How does the cook know that there is pressure in the pot? By a small pin that rises out of a rubber plug in the lid. It must move by at least 1.5 mm, seal once it is up, and fall back by itself below 4 kPa.

Take the plug's top face as datum. The plug is soft silicone, 4.5 mm long, with a 4 mm bore. Its top is flat to 7.2 mm diameter and its lower face is 7.2 mm across. Below it the pin hangs in a passage 8.2 mm wide. The pin is pushed in from above, through the bore, and must then stay captive. Before there is pressure it has to hang freely, so that air can lift it and escape.

The steam reaches 103 kPa and 121 °C. One per cooker, 100,000 a year.

Gravity is the return spring, so mass and bore decide when the pin falls. It weighs about 1.2 g: 0.012 N / 12.6 mm² is about 1 kPa, well under the 4 kPa limit.

It is turned from stainless 303 bar in one chucking, then tumbled and polished. The 3.2 mm stem leaves 0.4 mm all round in the bore, so it hangs freely and air can pass.

A 6 mm foot below the plug makes the seal. Its flat upper face overlaps the bore by 1 mm all round and stays clear of the passage. Its underside is a cone, which leads it through the soft bore at assembly; the flat face then keeps it from coming back.

The stem is 6.3 mm long between button and foot. The pin thus rises 1.8 mm to touch the 4.5 mm plug, and about 0.2 mm more as the rubber gives. The button on top is 6.5 mm across, with a small pip in the middle.

The model, in FreeCAD:

```python
"""Indicator pin. z from under its button; steam lifts it until its foot seals under the plug."""

import FreeCAD as App
import Part
from FreeCAD import Vector

EDGE = 0.5
PLUG_H = 2
BUTTON_D, BUTTON_H, BUTTON_ROUND, PIP_D, PIP_H, PIP_ROUND = 6.5, 1.8, 1.5, 2.5, 0.9, 0.6
SEAT_LIP = 1
PLUG_SQUEEZE = 0.2
PLUG_BEAD_H = 1.5
STEM_D, FOOT_D, FOOT_H, RISE = 3.2, 6, 2.5, 2
FOOT_Z = PLUG_SQUEEZE - PLUG_H - SEAT_LIP - PLUG_BEAD_H - RISE


def round_topped(d, h, r, z):
    """Upright cylinder standing at z, its top edge rounded by r."""
    cylinder = Part.makeCylinder(d / 2, h, Vector(0, 0, z))
    top = [e for e in cylinder.Edges if e.BoundBox.ZMin > z + h / 2]
    return cylinder.makeFillet(r, top)


button = round_topped(BUTTON_D, BUTTON_H, BUTTON_ROUND, 0)
pip = round_topped(PIP_D, PIP_H, PIP_ROUND, BUTTON_H)
stem = Part.makeCylinder(STEM_D / 2, -FOOT_Z, Vector(0, 0, FOOT_Z))
foot = Part.makeCylinder(FOOT_D / 2, EDGE, Vector(0, 0, FOOT_Z - EDGE))
foot_taper = Part.makeCone(STEM_D / 2, FOOT_D / 2, FOOT_H - EDGE, Vector(0, 0, FOOT_Z - FOOT_H))

body = button.multiFuse([pip, stem, foot, foot_taper]).removeSplitter()

result = body
Part.show(result)
```
